Design the shaft of a 10,000 rpm servo motor with a brake and a resolver. Stations are mm behind the mounting face.

- Output: 14 k6, from -30 to 0, plain, with an M5 centre hole.
- Seal lip for a 15 mm shaft, between 5 and 12.
- Front bearing: bore 15, 14.2 to 25.2, fitted from the front; its inner ring is 21.4 outside.
- Rotor core: bore 18, 40 to 107.85, pressed on.
- Brake hub: bore 14, 121 to 135, with a 5 mm key.
- Rear bearing: bore 12, 155 to 163, then a loose spacer to 168.
- Resolver: bore 10, 168 to 194, with a 2 mm key. An M4 screw in the shaft's end clamps resolver, spacer and bearing through a cup that stands on the resolver at 194. The cup's recess, 1.5 deep, takes the shaft's end, and a slot in it takes the end of the key.
- Everything from the core back is fitted from the rear.
- Loads: 200 N radially at -15, 70 N rearward, 5.5 N m.

Parts arrive from both ends, so the shaft is thickest between front bearing and core, a 20 mm collar, and steps down each way. Toward the rear its seats go 18, 14, 12 and 10 mm, and each part slides freely to its own seat. The collar's ends are the stops for core and front bearing.

Bending peaks near the front bearing. In the 14.6 mm relief beside it the moment is about 6.7 N m, which gives 22 MPa, so strength is no problem. I choose 42CrMo4 because the seal's lip needs a hard track, and this steel hardens locally. That track is 14.96 mm, so the bearing passes over it without scoring it.

The shaft is turned with stock, its keyways are milled, and the seats are ground between centres. Reliefs 1.5 wide and 0.2 deep let the wheel run out at the shoulders. The shoulder at 167.5 lies 0.5 mm short of the spacer's end, and the shaft's end at 195 lies 0.5 mm short of the floor of the cup's recess, so the M4 screw clamps the bearing and not the shaft.

The part in build123d (millimetres):

```python
"""Shaft."""

import math
from build123d import *

PRESS = 0.04  # on the shaft
TIGHT = 0.015  # brake hub's seat n6
K5 = 0.005  # shaft end k6 and bearing seats k5
SLIP = 0.015  # resolver rotor's seat
LEAD = 0.5  # lead-in chamfer
BREAK = 0.2  # broken edge
PITCH = {2.5: 0.45, 3: 0.5, 4: 0.7, 5: 0.8}  # ISO metric coarse
FRONT_BORE = 15
FRONT_W = 11
REAR_BORE = 12
WAVE_AT = 12.5
WAVE_H = 1.7
FRONT_BEARING_AT = WAVE_AT + WAVE_H
SHEET, SHEETS, STACK_AT = 0.35, 171, 44
STACK_L = SHEET * SHEETS
STACK_END_AT = STACK_AT + STACK_L
CORE_BORE = 18
BALANCE_T = 4
SHIELD_AT = 150
SHIELD_LIP = 5
REAR_BEARING_AT = SHIELD_AT + SHIELD_LIP
HUB_AT = 121
HUB_L = 14
HUB_BORE = 14
KEY_W = 5
KEY_L = 12
KEY_IN_SHAFT = 3
RESOLVER_AT = 168
RESOLVER_SEAT = 10
TAIL_KEY_W = 2
TAIL_KEY_L = 8
TAIL_KEY_IN_SHAFT = 1.2
END_D, END_L, END_CHAMFER = 14, 30, 1
CENTRE_D = 8.5
END_THREAD = 12.5
TRACK_D = FRONT_BORE - 0.04  # the bearing passes over the seal track without scoring it
COLLAR_D, NECK_D, LAND_D, SHAFT_END_AT = 20, 17, 13.9, 195
TAIL_AT = RESOLVER_AT - LEAD  # the spacer stands proud of this shoulder
TAIL_CENTRE_D, TAIL_THREAD = 6, 10
RELIEF_W, RELIEF_DEPTH = 1.5, 0.2  # run-outs for the grinding wheel
CORE_AT, CORE_END_AT = STACK_AT - BALANCE_T, STACK_END_AT + BALANCE_T + LEAD


def tan(degrees):
    return math.tan(math.radians(degrees))


def section(*outlines):
    """The half section of a round piece, from lists of (diameter, z)."""
    with BuildSketch(Plane.XZ) as half:
        Polygon(*[(d / 2, z) for outline in outlines for d, z in outline], align=None)
    return half.sketch


def band(inside, outside, z, width):
    """The half section of a ring or groove."""
    return section([(inside, z), (outside, z), (outside, z + width), (inside, z + width)])


def drilled(d, depth):
    """Outline of a drilled hole's end, with the drill's point."""
    return [(d, depth), (0, depth + d / 2 / tan(70))]


def drill_depth(m, thread, spare=3):
    return thread + spare * PITCH[m]


def centre_hole(m, mouth, thread):
    """Outline of a tapped 60 degree centre hole, as (diameter, depth) from its mouth."""
    core = m - PITCH[m]
    return [(mouth, 0), (m, (mouth - m) / 2 / tan(30)), (m, thread), (core, thread), *drilled(core, drill_depth(m, thread))]


FRONT_SHOULDER_AT = FRONT_BEARING_AT + FRONT_W
SHAFT_FRONT = [(END_D - 2 * END_CHAMFER, -END_L), (END_D + K5, END_CHAMFER - END_L), (END_D + K5, 0), (FRONT_BORE - LEAD, 0), (TRACK_D, 2 * LEAD), (TRACK_D, WAVE_AT),
               (FRONT_BORE + K5, FRONT_BEARING_AT), (FRONT_BORE + K5, FRONT_SHOULDER_AT), (COLLAR_D - 2 * BREAK, FRONT_SHOULDER_AT), (COLLAR_D, FRONT_SHOULDER_AT + BREAK), (COLLAR_D, CORE_AT)]
SHAFT_REAR = [(RESOLVER_SEAT - 2 * LEAD, SHAFT_END_AT), (RESOLVER_SEAT - SLIP, SHAFT_END_AT - LEAD), (RESOLVER_SEAT - SLIP, TAIL_AT),
              (REAR_BORE - LEAD, TAIL_AT), (REAR_BORE + K5, TAIL_AT - 2 * LEAD), (REAR_BORE + K5, REAR_BEARING_AT), (LAND_D, REAR_BEARING_AT), (LAND_D, HUB_AT + HUB_L + 2 * LEAD),
              (HUB_BORE + TIGHT, HUB_AT + HUB_L), (HUB_BORE + TIGHT, HUB_AT), (NECK_D, HUB_AT), (NECK_D, CORE_END_AT + 2),
              (CORE_BORE + PRESS, CORE_END_AT), (CORE_BORE + PRESS, CORE_AT)]
FRONT_RELIEFS = [(END_D, -RELIEF_W), (FRONT_BORE, FRONT_SHOULDER_AT - RELIEF_W)]
REAR_RELIEFS = [(RESOLVER_SEAT, TAIL_AT), (REAR_BORE, REAR_BEARING_AT), (HUB_BORE, HUB_AT), (CORE_BORE, CORE_AT)]
KEY_AT, KEY_FLOOR = HUB_AT + HUB_L / 2 + LEAD, HUB_BORE / 2 - KEY_IN_SHAFT
TAIL_KEY_FLOOR = RESOLVER_SEAT / 2 - TAIL_KEY_IN_SHAFT

front_centre = [(d, depth - END_L) for d, depth in centre_hole(5, CENTRE_D, END_THREAD)]
rear_centre = [(d, SHAFT_END_AT - depth) for d, depth in centre_hole(4, TAIL_CENTRE_D, TAIL_THREAD)]
with BuildPart() as shaft:
    revolve(section(front_centre[::-1], SHAFT_FRONT, SHAFT_REAR[::-1], rear_centre), Axis.Z)
    for d, z in FRONT_RELIEFS + REAR_RELIEFS:
        revolve(band(d - 2 * RELIEF_DEPTH, COLLAR_D, z, RELIEF_W), Axis.Z, mode=Mode.SUBTRACT)
    with BuildSketch(Plane.YZ.offset(KEY_FLOOR)):
        with Locations((0, KEY_AT)):
            SlotOverall(KEY_L, KEY_W, rotation=90)
    extrude(amount=KEY_W, mode=Mode.SUBTRACT)
    with BuildSketch(Plane.YZ.offset(TAIL_KEY_FLOOR)):
        with Locations((0, SHAFT_END_AT)):
            SlotCenterToCenter(2 * TAIL_KEY_L, TAIL_KEY_W, rotation=90)
    extrude(amount=TAIL_KEY_W, mode=Mode.SUBTRACT)

result = shaft.part
```
